Needed: the left-hand link between a robot's lid and the hinge pin in its hull wall, 300 a year.

Datum, mm: x rearward, y from the mid-plane (left is negative), z up from the lid's top. The lid's underside is at z=-1.5. Four M3 screws come down through it at x=165.5 and 180, y=-52 and -75.

The pin's axis runs along y at x=180.5, z=-6. It carries a 4.5 mm bush from y=-92 to -88.5, with a 7 mm shoulder on the wall side and a nut on the other. The wall's inner face is at y=-94.5.

The lid swings up through about 100 degrees. Shut and loaded, it may put 50 N on this pin. Dust is likely, water is not.

The screws lie flat under the lid and the pin lies across, so the leaf is a plate with one ear folded down. It is 2 mm S235, laser-cut, folded once and zinc plated.

The plate covers x=160 to 185 and takes the lid's screws in clinch nuts, in 4.2 mm holes. The ear stands at y=-91.7 to -89.7, 0.3 mm from the bush's shoulder and 1.2 mm from the nut, so it swings freely. Its 4.8 mm hole leaves 0.3 mm on the bush.

The fold is only 13 mm long, from x=160 to 173. Behind it the ear runs on, free of the plate, to an eye round the pin. With 50 N at the ear, 15.7 mm from the nearer screws, the moment is 785 N mm. Over 13 x 2 mm that is 91 MPa. The pin also lies 14 mm behind the fold's middle and twists it with 700 N mm, which adds about 45 MPa of shear. Together they come to about 120 MPa, half of the 235 MPa yield.

The model, in build123d:

```python
"""Hinge leaf left."""

import math
from build123d import *

LEFT = -1
SHEET = 1.5
PLATE = 2
RELIEF = 1.5  # how far the notch beside the fold is cut below the end of the bend
CLINCH = {3: (4.2, 6.3, 1.5), 4: (5.4, 7.9, 2), 5: (6.4, 8.7, 2)}  # self-clinching nuts: shank, body, height
HINGE = (180.5, -6)
HINGE_SCREWS = [(x, y) for x in (165.5, 180) for y in (52, 75)]
LEAF_X, LEAF_Y, LEAF_EAR, LEAF_EAR_END, LEAF_EAR_DROP, LEAF_EYE = (160, 185), (46, 80), 91.7, 173, 15, 4
SLEEVE_D = 4.5


def polar(centre, radius, degrees):
    return centre[0] + radius * math.cos(math.radians(degrees)), centre[1] + radius * math.sin(math.radians(degrees))


def bearing_to(a, b):
    """The direction from a to b, in degrees."""
    return math.degrees(math.atan2(b[1] - a[1], b[0] - a[0]))


SIDE_VIEW = Plane.XZ  # sketches on it are extruded toward -y


def outline(corners, plane=Plane.XY):
    """A polygon; a third number rounds that corner."""
    with BuildSketch(plane) as sketch:
        area = sum(a[0] * b[1] - a[1] * b[0] for a, b in zip(corners, [*corners[1:], corners[0]]))
        Polygon(*[c[:2] for c in corners[::1 if area > 0 else -1]], align=None)
        for x, y, radius in (c for c in corners if len(c) == 3):
            fillet(sketch.vertices().sort_by_distance((x, y, 0))[0], radius)
    return sketch.sketch


def folded(points, t, plane):
    """The section of a bent sheet, which lies to the left of the points. Inside radii are one thickness."""
    ways = [bearing_to(a, b) for a, b in zip(points, points[1:])]
    near, far = [points[0]], [polar(points[0], t, ways[0] + 90)]
    for point, before, after in zip(points[1:], ways, ways[1:]):
        turn = (after - before + 180) % 360 - 180
        near.append((*point, 2 * t if turn > 0 else t))
        far.append((*polar(point, t / math.cos(math.radians(turn / 2)), before + turn / 2 + 90), t if turn > 0 else 2 * t))
    return outline([*near, points[-1], polar(points[-1], t, ways[-1] + 90), *far[::-1]], plane)


side = LEFT

(front, rear), (inner, outer) = LEAF_X, LEAF_Y
knee, eye_top = -SHEET - 2 * PLATE, HINGE[1] + LEAF_EYE
ear = [(front, knee), (front, -LEAF_EAR_DROP, 3), (HINGE[0] + LEAF_EYE, -LEAF_EAR_DROP, 5), (HINGE[0] + LEAF_EYE, eye_top, 3.5),
       (HINGE[0] - LEAF_EYE - 0.5, eye_top, 2), (HINGE[0] - LEAF_EYE - 0.5, knee - RELIEF), (LEAF_EAR_END, knee - RELIEF), (LEAF_EAR_END, knee)]
with BuildPart() as leaf:
    extrude(outline([(front, inner, 3), (rear, inner, 3), (rear, outer, 3), (front, outer)], Plane.XY.offset(-SHEET)), -PLATE)
    extrude(folded([(LEAF_EAR, knee - 1), (LEAF_EAR, -SHEET), (outer, -SHEET)], PLATE, Plane.YZ.offset(front)), LEAF_EAR_END - front)
    extrude(outline(ear, SIDE_VIEW.offset(-LEAF_EAR)), PLATE)
    with Locations(*[(x, y, -SHEET) for x, y in HINGE_SCREWS]):
        Hole(CLINCH[3][0] / 2, PLATE)
    with Locations(Plane((HINGE[0], LEAF_EAR, HINGE[1]), z_dir=(0, 1, 0))):
        Hole(SLEEVE_D / 2 + 0.15, PLATE)
    if side == LEFT:
        mirror(about=Plane.XZ, mode=Mode.REPLACE)

result = leaf.part
```
